The rotor of our 24,000 rpm induction motor has a cage of copper bars, and this ring joins them at each end. The motor has four poles. There are 28 round bars, 4 mm in diameter, on a 63.5 mm circle. They stick out 5 mm beyond the rotor iron, which is 69.2 mm across and runs in a 70 mm stator bore.

Taking the end of the iron as zero, a steel support ring sits outside yours. Its rim has a 58.54 mm bore from 5.5 to 10 mm, and its inner face stands at 10 mm. That rim is there to band and centre the cage. The shaft is 46.06 mm across and must not be touched.

The joint to every bar has to carry its full current and survive the spin. Two rings go into each motor, so plan for 800 a year.

A ring like this carries 1 / (2 sin 12.9°) = 2.2 times the current of one bar. The 4 mm bars have 12.6 mm² each, so equal current density needs 28 mm². The ring has 64 mm² even across a bar hole, and therefore runs cooler than the bars.

It is turned from CuCr1Zr tube, which keeps more strength after brazing than plain copper. Spin alone puts about 8,900 × (2,513 × 0.0346)² = 67 MPa into the rim.

The flange is 69.2 mm across and 5 mm thick, as long as the bars' ends. Twenty-eight drilled holes of 4.05 mm leave a thin gap round each bar for silver braze. Beyond the flange a 58.6 mm hub runs to 10 mm. It is 0.06 mm larger than the steel rim's bore, so the rim grips it and holds the cage in. The 47 mm bore stays 0.47 mm clear of the shaft all round.

CAD program (CadQuery, mm):

```python
"""End ring."""

import cadquery as cq

STATOR_BORE = 70
AIR_GAP = 0.4
ROTOR_D = STATOR_BORE - 2 * AIR_GAP
BAR_HOLE = 4.05
BAR_CIRCLE = 31.75
BAR_COUNT = 28
END_RING_H = 10
END_RING_T = 5
END_RING_HUB_R = 29.3

result = (
    cq.Workplane("XY")
    .circle(ROTOR_D / 2)
    .extrude(END_RING_T)
    .union(cq.Workplane("XY").circle(END_RING_HUB_R).extrude(END_RING_H))
    .faces(">Z")
    .edges()
    .chamfer(0.5)
    .cut(cq.Workplane("XY").circle(23.5).extrude(END_RING_H))
    .cut(
        cq.Workplane("XY")
        .polarArray(BAR_CIRCLE, 0, 360, BAR_COUNT)
        .circle(BAR_HOLE / 2)
        .extrude(END_RING_T)
    )
)
```
